The touchscreen of a delivery robot stands on a hollow aluminium neck, 176 mm wide with 3 mm walls and 6 mm pads at foot and head, whose left side is open and shows the cables. It needs closing with a piece that is pleasant to touch and easy to wipe. Seen from the side, with the foot's rear corner as datum, the neck is 42 mm deep and 104 mm high. At the top it bends forward to a sloping face that runs from 60 mm forward and 104 mm up to 81 mm forward and 74 mm up, where it meets the screen's flat back. The rear top corner has a 42 mm radius, the inner front corner 12 mm. The foot stands on a deck that is flat up to 32 mm forward and from there curves down on a 235 mm radius. The neck carries all loads. 200 a year.

Nothing loads this piece, so it can be plastic: ABS sheet, routed to the neck's outline and painted to match. At 200 a year a routed profile needs no tool.

The neck offers only the 3 to 6 mm edges of its walls and pads as a bonding face, so the outline follows the wall's outside exactly and the joint runs flush all round. I choose 8 mm sheet because it leaves room for a 6 mm radius on the outer edges, front and back, where hands touch, with 2 mm of straight edge against the metal. The edges at the foot and at the sloping face stay square, as they lie against the deck and the screen's back, where a radius would leave a groove for dirt. Under the foot's front 10 mm the deck falls away by up to 10² / (2 x 235) = 0.2 mm; a thin bead of silicone closes that gap.

CAD program (FreeCAD, mm):

```python
"""Left cheek, on the robot's left, +x. Its bonding face lies on x = 0, forward is -y, and z counts from the floor: the foot's rear corner lies at y = -68, z = 992."""

from math import cos, radians, sin

import FreeCAD as App
import Part
from FreeCAD import Vector

DECK_Z = 992
SCREEN_TILT = 35
SCREEN_AT = (0, -164, 1104)
BEZEL_T = 8
SCREEN_BACK_T = 26
NECK_Y = (-110, -68)
FACE = App.Placement(Vector(*SCREEN_AT), App.Rotation(Vector(1, 0, 0), 90 - SCREEN_TILT))  # the screen's glass
NECK_PAD = (-23, 14)


def corner_arc(y, z, radius):
    """Quarter round in the corner at y, z, from its +z end to its +y end."""
    cy, cz = y - radius, z - radius
    middle = Vector(0, cy + radius * cos(radians(45)), cz + radius * sin(radians(45)))
    return Part.Arc(Vector(0, cy, z), middle, Vector(0, y, cz)).toShape()


def neck_profile():
    """Upright, then bent forward to the screen's back."""
    low, high = (FACE.multVec(Vector(0, y, -BEZEL_T - SCREEN_BACK_T)) for y in NECK_PAD)
    front, back = NECK_Y
    back_r, front_r = 42, 12
    foot = Part.makePolygon([
        Vector(0, front, low.z - front_r),
        Vector(0, front, DECK_Z),
        Vector(0, back, DECK_Z),
        Vector(0, back, high.z - back_r),
    ])
    head = Part.makePolygon([
        Vector(0, back - back_r, high.z),
        high,
        low,
        Vector(0, front - front_r, low.z),
    ])
    edges = foot.Edges + [corner_arc(back, high.z, back_r)] + head.Edges + [corner_arc(front, low.z, front_r)]
    return Part.Face(Part.Wire(edges))


CHEEK_T, CHEEK_EDGE = 8, 6


def cheek_edges(cheek):
    """The neck's front and back, without the two ends that are screwed on."""
    to_face = FACE.inverse()
    return [
        e for e in cheek.Edges
        if abs(e.CenterOfMass.x - CHEEK_T) < 0.01
        and abs(e.CenterOfMass.z - DECK_Z) > 0.01
        and abs(to_face.multVec(e.CenterOfMass).z + BEZEL_T + SCREEN_BACK_T) > 0.01
    ]


def make_left_cheek():
    cheek = neck_profile().extrude(Vector(CHEEK_T, 0, 0))
    return cheek.makeFillet(CHEEK_EDGE, cheek_edges(cheek))


result = make_left_cheek()
Part.show(result)
```
